Two ball carriages on a vertical size 35 rail have to guide a pair of upright plates that a cylinder pulls down; this part joins the carriages to the plates. Measured from its middle, the carriages sit 115 mm up and 115 mm down, each with four M8 threads on a 50 mm square. The plates stand 80 mm apart, one on each side, and each has two holes for M12 bolts, 160 mm up and down and 15 mm out from the carriages' faces. An offset pull puts a tilting moment of 2.1 kN m through the joint. The yearly need is 100.

A plain rectangular bar does this, so it is sawn from 80 x 35 mm S355 flat, milled on the carriages' side to 30 mm, then drilled and tapped. The milled face must be flat within 0.03 mm: a rolled one can bow by several tenths over this length, and would strain the carriages' balls once bolted up. The 80 mm width fills the space between the plates, and the 30 mm thickness puts the edge threads 15 mm from the carriages with 9 mm of steel on each side of an M12.

The bolts are 320 mm apart, so the moment becomes 2.1 / 0.32 = 6.6 kN at each end, shared by two bolts. Between a bolt and its carriage's centre the lever is 45 mm, or 0.3 kN m. Across two 9 mm holes the bar sees about 32 MPa.

A length of 360 mm leaves 14 mm of steel beyond the end bolts. The M12 threads are 23 mm deep, and miss the nearest carriage holes by 9.5 mm.

CAD program (CadQuery, mm):

```python
"""Carrier bar, drawn lying down: Y is up along the rail, and the carriages' side is z = 0."""

import cadquery as cq

G14, G12, G34 = 13.16, 20.96, 26.44  # ISO 228 pipe threads G1/4, G1/2 and G3/4
PITCH = {5: 0.8, 6: 1, 8: 1.25, 10: 1.5, 12: 1.75, 16: 2, 20: 2.5, 24: 3, G14: 1.337, G12: 1.814, G34: 1.814}
CLEAR = {5: 5.5, 6: 6.6, 8: 9, 10: 11, 12: 13.5, 16: 17.5, 20: 22}
SLIDE_IN = 40
CARRIER_T = 30
CARRIER_BOLTS = (-160, 160)
CARRIAGES = (-115, 115)
CARRIAGE_SQUARE = 50


def square(pitch, centre=(0, 0)):
    return [(centre[0] + i * pitch / 2, centre[1] + j * pitch / 2) for i in (-1, 1) for j in (-1, 1)]


def tapped(d, depth):
    """Blind threads, drilled three pitches deeper."""
    pitch = PITCH[d]
    drill = round(d - pitch, 1)
    bottom = depth + 3 * pitch
    return (
        cq.Workplane("XY")
        .polyline([
            (0, 0),
            (0, d / 2),
            (-depth, d / 2),
            (-depth, drill / 2),
            (-bottom, drill / 2),
            (-bottom - 0.3 * drill, 0),
        ])
        .close()
        .revolve(360, (0, 0), (1, 0))
    )


piece = (
    cq.Workplane("XY")
    .box(2 * SLIDE_IN, 360, CARRIER_T, centered=(True, True, False))
    .faces(">Z")
    .workplane(origin=(0, 0, 0))
    .pushPoints([p for z in CARRIAGES for p in square(CARRIAGE_SQUARE, (0, z))])
    .hole(CLEAR[8])
)

for z in CARRIER_BOLTS:
    thread = tapped(12, 23).translate((SLIDE_IN, z, CARRIER_T / 2))
    piece = piece.cut(thread).cut(thread.mirror("YZ"))

result = piece
```
